Design the holder for the third bearing of a wafer scriber's X table. Two bearings run on a front shaft; this one runs on the rear shaft, 200 mm end to end, moved by hand.

Datum: the shaft's axis, at the middle of the bearing.
- Bearing: a linear ball bush, Ø28 × 70 mm, for a 16 mm shaft. It must not creep along its seat.
- Rear bridge of the table: a flat upright seat 19 mm in front of the axis, from 18 mm below it to 19 mm above. Four M4 screws come through at x ±25, z ±13 and reach 6 mm past the seat.
- The space at the seat is 78 mm wide. The deck lies 24 mm below the axis, a turning disc passes 32 mm above it, and a pillar stands 51 mm behind it.

The shaft pushes up with at most 140 N: 80% of two 50 N hands and 74% of an 8 kg stage.

Clean, dry room. 40 a year, with no money for patterns or dies.

The housing is a block of 6061-T6, 77 × 38 × 37 mm, milled and anodised. Its bore is cut through from one end in a single pass, so the long bush sits in one straight seat.

- **Length:** the 70 mm bush lies between two circlips, which keep it from creeping. Their grooves, Ø29.4 × 1.3 mm, leave 2.2 mm of metal outside each. The total of 77 mm fits the 78 mm space.
- **Walls:** 5 mm at the front, back and top and 4 mm below, where the block stays 6 mm clear of the deck. The rear edges are rounded to R12.
- **Screws:** at 13 mm above and below the axis they enter the thick corners beside the bore. The threads are 7.2 mm deep for 6 mm of screw, and the core holes end before the bore.
- **Load:** 140 N acts 19 mm behind the seat, giving 2,660 N·mm. Over the 26 mm between the screw rows that is 2,660 / (2 × 26) = 51 N per screw.

The part in CadQuery (millimetres):

```python
"""Rear housing. About the rear shaft. Its long ball bush is the X table's third bearing"""

import cadquery as cq

PITCH = {2: 0.4, 2.5: 0.45, 3: 0.5, 4: 0.7, 5: 0.8, 6: 1}
SHAFT_Z = 134
BUSH_D = 28
LONG_BUSH_L = 70
REAR_HOUSING_L, REAR_HOUSING_R, REAR_HOUSING_SCREWS = 77, 19, (25, 13)
CIRCLIP_GROOVE = 29.4
CIRCLIP_SLOT = 1.3
LEAD_IN = 0.5
REAR_SHAFT_Z = 129
HOUSING_R = 23


def tap(size, depth, mouths):
    """Blind threads; the core drill goes three pitches deeper."""
    thread = mouths.circle(size / 2).extrude(-depth)
    core = mouths.circle((size - PITCH[size]) / 2).extrude(-(depth + 3 * PITCH[size]))
    return thread.union(core)


def bush_seat(length, grooves):
    """An H7 bore for a ball bush, with lead-ins; grooves is the length of the bush that two circlips hold."""
    half = [
        (grooves / 2, BUSH_D / 2),
        (grooves / 2, CIRCLIP_GROOVE / 2),
        (grooves / 2 + CIRCLIP_SLOT, CIRCLIP_GROOVE / 2),
        (grooves / 2 + CIRCLIP_SLOT, BUSH_D / 2),
        (length / 2 - LEAD_IN, BUSH_D / 2),
        (length / 2, BUSH_D / 2 + LEAD_IN),
    ]
    profile = [(-length / 2, 0), *((-x, r) for x, r in reversed(half)), *half, (length / 2, 0)]
    return cq.Workplane("XY").polyline(profile).close().revolve(360, (0, 0, 0), (1, 0, 0))


half, low = REAR_HOUSING_R, SHAFT_Z - HOUSING_R - REAR_SHAFT_Z
screws = cq.Workplane("XZ", origin=(0, -half, 0)).rarray(
    2 * REAR_HOUSING_SCREWS[0], 2 * REAR_HOUSING_SCREWS[1], 2, 2
)
housing = (
    cq.Workplane("XY", origin=(0, 0, (low + half) / 2))
    .box(REAR_HOUSING_L, 2 * half, half - low)
    .edges("|X and >Y")
    .fillet(12)
    .cut(bush_seat(REAR_HOUSING_L, LONG_BUSH_L))
    .cut(tap(4, 7.2, screws))
)

result = housing
```
